Working surface of a robot vacuum's main roller: it flicks dirt from hard floors and rugs into a suction duct near the middle of the roller's length.

- Carried by an ABS tube, 19.05 mm outside and 160 mm long, with a 23 mm flange at each end.
- The axis runs 20 mm above the floor, in a trough of 22 mm radius. Roller and trough float together, from 2.3 mm below this height to 5 mm above it, and their weight rests the vanes on the floor.
- Behind the roller, a ramp leads up to the duct. It comes within 20.7 mm of the axis.
- Turns at 1,200 rpm, anticlockwise seen from the drive end, with 0.05 N m and up to 0.16 N m when it jams.
- It must not slip on the tube.
- Meets grit, hair and damp, and must not scratch wooden floors.
- Quiet: avoid a whole edge slapping the floor at once.
- 60,000 a year.

Soft blades don't scratch, and hair slides off them more easily than out of bristles. I mould them in TPE directly over the tube, so the bond carries the torque without glue or keys.

A sleeve 1.8 mm thick covers the full length. Five vanes rise from it to a radius of 19.98 mm, so they just brush the floor and clear the trough by 2 mm and the ramp by 0.7. Each is 2.25 mm thick at the root and 1.2 at the tip: the tip yields over grit while the root stays upright.

Each vane is a chevron. From both ends it twists by 50 degrees to the middle, and with this turning sense the ends lead. Dirt is therefore pushed inward, toward the duct, and only a short piece of each edge meets the floor at a time.

Five twisted vanes form undercuts in a two-part mould. Soft as the material is, they would not strip off the steel: in places they lie almost square to the mould's opening, 8.7 mm deep, and would tear at the root. The mould therefore needs five slides, one for each gap between two vanes. The gap reaches 36 degrees to either side of its middle and the twist takes up 25 of them, so each slide still draws with 11 degrees to spare.

The model, in FreeCAD:

```python
"""Roller vanes. A rubber sleeve with vanes that meet in a chevron at the middle."""

import FreeCAD as App
import Part
from FreeCAD import Vector

ROLLER_R, ROLLER_Y, VANES = 20, (-77, 83), 5
CORE_D = 19.05


def ring(bore, outside, z0, z1):
    base = Vector(0, 0, z0)
    return Part.makeCylinder(outside / 2, z1 - z0, base).cut(Part.makeCylinder(bore / 2, z1 - z0, base))


def twisted(profile, height, angle):
    """The closed wire swept up the z axis while it turns through the angle."""
    spine = Part.Wire([Part.makeLine(Vector(0, 0, 0), Vector(0, 0, height))])
    helix = Part.Wire(Part.makeHelix(360 / angle * height, height, 1).Edges)
    sweep = Part.BRepOffsetAPI.MakePipeShell(spine)
    sweep.setAuxiliarySpine(helix, True, 0)
    sweep.add(profile)
    sweep.build()
    sweep.makeSolid()
    return sweep.shape()


ROLLER_L = ROLLER_Y[1] - ROLLER_Y[0]  # the roller's pieces lie along z, from the drive end

r, half, twist = CORE_D / 2, ROLLER_L / 2, 50
vane = Part.makePolygon([
    Vector(r + 0.6, -1.2, 0),
    Vector(ROLLER_R - 0.02, -0.6, 0),
    Vector(ROLLER_R - 0.02, 0.6, 0),
    Vector(r + 0.6, 1.2, 0),
    Vector(r + 0.6, -1.2, 0),
])
left = twisted(vane, half, twist)
chevron = left.fuse(left.mirror(Vector(0, 0, half), Vector(0, 0, 1)))
sleeve = ring(CORE_D, CORE_D + 3.6, 0, ROLLER_L)
sleeve = sleeve.multiFuse(
    [chevron.rotated(Vector(0, 0, 0), Vector(0, 0, 1), 10 + 360 * k / VANES) for k in range(VANES)]
)

result = sleeve.removeSplitter()
Part.show(result)
```
